A sensor chip reads a prosthetic knee's angle from a disc magnet, 6 mm across and 2.5 thick, magnetised across its width. The magnet has to ride in the end of the knee's hardened steel axle, which would draw off its field. This part holds it there, on centre, in a bore 9 mm across and 4.5 deep. Nothing may stand out beyond the axle's end, because the chip sits close in front. The axle turns through 120° at up to 400°/s, in a sealed space at -5 to 45 °C. Production is 1,500 a year.

The magnet must be centred but kept away from magnetic steel. Stainless 303 is practically non-magnetic and cuts freely, so the cup is turned from bar in one setting, which keeps pocket and outside concentric.

It is 8.9 mm across and 4.5 long: 0.05 mm a side is left for adhesive in the axle's bore, and its face ends flush. The pocket is 6.1 mm across and 2.5 deep, so the magnet is flush too, again with 0.05 mm a side for adhesive.

This leaves 2.0 mm of stainless behind the magnet and 1.4 mm round it as the gap to the axle. Chamfers of 0.3 mm at both ends help the cup into its bore. The forces are tiny, so bonding is enough and no thread or screw takes up room.

The part in build123d (millimetres):

```python
"""Magnet cup."""

from collections import namedtuple
from build123d import *

Bore = namedtuple("Bore", "at along d depth pitch lead_in", defaults=(0, 0))  # tapped if it has a pitch
DOWN = (0, 0, -1)
TAP_ROOM = 2.5  # pitches of core hole past a thread
MAGNET_D, MAGNET_H, MAGNET_CUP_D, MAGNET_CUP_H = 6, 2.5, 9, 4.5  # the cup keeps the magnet off the steel of the axle
MAGNET_CUP_OUT = [(MAGNET_CUP_D - 0.7, 0), (MAGNET_CUP_D - 0.1, 0.3), (MAGNET_CUP_D - 0.1, MAGNET_CUP_H - 0.3), (MAGNET_CUP_D - 0.7, MAGNET_CUP_H)]
MAGNET_HOLE = Bore((0, 0, MAGNET_CUP_H), DOWN, MAGNET_D + 0.1, MAGNET_H)


def facing(at, direction):
    """A place whose z points along direction."""
    return Location(Plane(at, z_dir=direction))


def half_section(outside, inside=(), grooves=()):
    inside = inside or [(0, outside[0][1]), (0, outside[-1][1])]
    point = lambda p: (p[0] / 2, p[1])
    with BuildSketch(Plane.XZ) as sketch:
        with BuildLine():
            for side in (outside, inside):
                for a, b in zip(side, side[1:]):
                    RadiusArc(point(a), point(b), -b[2]) if len(b) > 2 else Line(point(a), point(b))
            Line(point(outside[0]), point(inside[0]))
            Line(point(outside[-1]), point(inside[-1]))
        make_face()
        for d, z0, z1 in grooves:
            with Locations((d / 2, z0)):
                Rectangle(d, z1 - z0, align=Align.MIN, mode=Mode.SUBTRACT)
    return sketch.sketch


def drilled(*bores):
    """The room that holes take: threads at their major diameter, with the core hole beyond."""
    rooms = []
    for at, along, d, depth, pitch, lead_in in bores:
        start = [(d + 2 * lead_in, 0), (d, lead_in)] if lead_in else [(d, 0)]
        core = [(d - pitch, depth), (d - pitch, depth + TAP_ROOM * pitch)] if pitch else []
        with BuildPart() as room:
            revolve(half_section([*start, (d, depth), *core]), Axis.Z)
        rooms.append(facing(at, along) * room.part)
    return rooms


outside = MAGNET_CUP_OUT
inside = ()
grooves = ()
holes = [MAGNET_HOLE]

with BuildPart() as piece:
    revolve(half_section(outside, inside, grooves), Axis.Z)
    for room in drilled(*holes):
        add(room, mode=Mode.SUBTRACT)

result = piece.part
```
